Design the fixed body of a quadcopter's outer-rotor motor. It carries the winding and both bearings. Heights are from the mount's top face, z up, in mm.

- Mount: a 14.2 hole on the axis, 3.4 holes on a 25 circle at 45 degrees to the arm, M3 screws reaching 5 above the face. Three wires rise through it 21 from the axis, on the arm's line.
- Winding: core 16 bore, 50 outside, z 12.5 to 20.5; coil ends hang to z 10.
- Rotor: its ring, 56 across, turns from z 10 up.
- Bearings: two, 5 x 11 x 5. The shaft's collar rests on the upper one at z 23.5; a clip holds the shaft under the lower one at z -1.

Thrust is 28 N upward and torque 0.66 N m. The winding needs cooling air. Make 40 a year.

Bearings, winding and pilot must share one axis, so this is a turned part in 6061-T6; windows and threads are milled afterwards.

The bearings sit at the two ends of a central column, 19.5 mm apart between their middles, the widest spacing that the shaft allows. Their seats are 0.006 mm under size for a light press. Between them the bore narrows to 9.5 mm. Upward thrust pushes the lower bearing against this shoulder, so the press fit doesn't carry it.

The column is 15.96 mm across, leaving a glue gap in the core's bore. A 20 mm step below sets the core's height. The flange ends at z 9, 1 mm short of the coils and the turning ring.

A 32 mm pedestal bears on the mount and holds the four M3 threads. Beyond it the underside slopes up, so air can reach six windows, each 8 mm wide. The wires come up through one of them.

The model, in CadQuery:

```python
"""Motor base."""

import math
import cadquery as cq

M3 = 3
MOTOR_D = 56
PILOT_D, PILOT_H = 14, 1
PEDESTAL_D, PEDESTAL_H, FLANGE_FROM, FLANGE_TO = 32, 3, 6.5, 9
MOTOR_PCD = 25  # 4 x M3 on 25 mm, the usual pattern of this motor class
STEP_D, COLUMN_D, COLUMN_TOP = 20, 16, 23.5
BEARING_OD = 11
BEARING_W = 5
SHOULDER_D = 9.5
VENTS, VENT_R, VENT_W, VENT_ARC = 6, 21, 8, 22
STATOR_FROM = 12.5
BEARING_PRESS = 0.006
GLUE_GAP = 0.04


def both(x, y):
    """Four places, mirrored in both axes."""
    return [(a * x, b * y) for b in (-1, 1) for a in (-1, 1)]


MOTOR_SCREWS = both(MOTOR_PCD / 2 * math.cos(math.pi / 4), MOTOR_PCD / 2 * math.sin(math.pi / 4))
BEARING_Z = (-PILOT_H, COLUMN_TOP - BEARING_W)
BASE_OUTSIDE = [(PILOT_D / 2 - 0.3, -PILOT_H), (PILOT_D / 2, -PILOT_H + 0.3), (PILOT_D / 2, 0), (PEDESTAL_D / 2, 0), (PEDESTAL_D / 2, PEDESTAL_H),
                (MOTOR_D / 2, FLANGE_FROM), (MOTOR_D / 2, FLANGE_TO - 0.3), (MOTOR_D / 2 - 0.3, FLANGE_TO), (STEP_D / 2, FLANGE_TO), (STEP_D / 2, STATOR_FROM),
                ((COLUMN_D - GLUE_GAP) / 2, STATOR_FROM), ((COLUMN_D - GLUE_GAP) / 2, COLUMN_TOP - 0.5), ((COLUMN_D - GLUE_GAP) / 2 - 0.5, COLUMN_TOP)]


def vent():
    """One cooling window of the base, about +x."""
    a = math.radians(VENT_ARC / 2)
    c, s = math.cos(a), math.sin(a)
    inner, outer = VENT_R - VENT_W / 2, VENT_R + VENT_W / 2
    tip_x, tip_y = VENT_R * c - VENT_W / 2 * s, VENT_R * s + VENT_W / 2 * c
    return (
        cq.Workplane("XY")
        .moveTo(outer * c, -outer * s)
        .threePointArc((outer, 0), (outer * c, outer * s))
        .threePointArc((tip_x, tip_y), (inner * c, inner * s))
        .threePointArc((inner, 0), (inner * c, -inner * s))
        .threePointArc((tip_x, -tip_y), (outer * c, -outer * s))
        .close()
        .extrude(FLANGE_TO)
    )


r, (low, high) = (BEARING_OD - BEARING_PRESS) / 2, BEARING_Z
part = (
    cq.Workplane("XZ")
    .polyline([*BASE_OUTSIDE, (r + 0.3, COLUMN_TOP), (r, COLUMN_TOP - 0.3), (r, high), (SHOULDER_D / 2, high), (SHOULDER_D / 2, low + BEARING_W),
               (r, low + BEARING_W), (r, low + 0.3), (r + 0.3, low)])
    .close()
    .revolve(360, (0, 0, 0), (0, 1, 0))
)
for i in range(VENTS):
    part = part.cut(vent().rotate((0, 0, 0), (0, 0, 1), i * 360 / VENTS))
part = part.cut(cq.Workplane("XY").pushPoints(MOTOR_SCREWS).circle(M3 / 2).extrude(FLANGE_TO))

result = part
```
